This is the sliding vane of an oil-free air pump. Seven work in each rotor, so we need 2,800 a year.

The rotor is 90 mm across and 131.8 mm long, and turns at 1,450 rpm in a honed iron bore of 100 mm whose centre is 4.95 mm off the rotor's axis. End covers stand 132 mm apart. Each slot is 4 mm wide and runs parallel to a radius, its centre plane 22 mm to one side, so the vane leans forward at the rim. The slot's floor is level with the rotor's axis.

Only rotation pushes the vane out. It slides in and out once a turn, dry, at about 100 °C, with up to 1.2 bar across it. It must never bottom in its slot, and must still be well guided after 9 mm of tip wear.

No oil means the vane must lubricate itself, so it is graphite, milled from plate and ground on both faces. At 3.92 mm thick it has 0.08 mm of play in the slot.

Where rotor and bore nearly touch, the wall is 39.9 mm from the slot's floor at the vane's tip. A 38 mm vane stays 1.9 mm off the floor there. On the far side it moves 12.8 mm off the floor and keeps 25 mm in the slot, or 16 mm after 9 mm of wear.

Because the vane leans, the wall meets its tip at 19 to 31 degrees from square. A 30-degree bevel on the trailing side follows that. A 0.8 mm land stays on the leading side, so the brittle edge is not a sharp point.

With 1.2 bar on 12.8 mm of free vane, the bending stress at the slot's mouth is about 4 MPa, low for graphite. The length equals the rotor's, 131.8 mm, which leaves 0.2 mm between the covers.

The part in CadQuery (millimetres):

```python
"""Vane."""

from math import radians, tan
import cadquery as cq

LENGTH = 132
OUTER_GAP, DRIVE_GAP = 0.05, 0.15  # cold; the rotor grows toward the drive end, and may run 80 K over the housing
ROTOR_L = LENGTH - OUTER_GAP - DRIVE_GAP
VANE_W, VANE_T, VANE_LAND, VANE_BEVEL = 38, 3.92, 0.8, 30

VANE_TIP = [(VANE_W - (VANE_T - VANE_LAND) * tan(radians(VANE_BEVEL)), -VANE_T / 2), (VANE_W, VANE_T / 2 - VANE_LAND), (VANE_W, VANE_T / 2)]

vane = (
    cq.Workplane("XY")
    .polyline([(0, VANE_T / 2), (0, -VANE_T / 2), *VANE_TIP])
    .close()
    .extrude(ROTOR_L)
)

result = vane
```
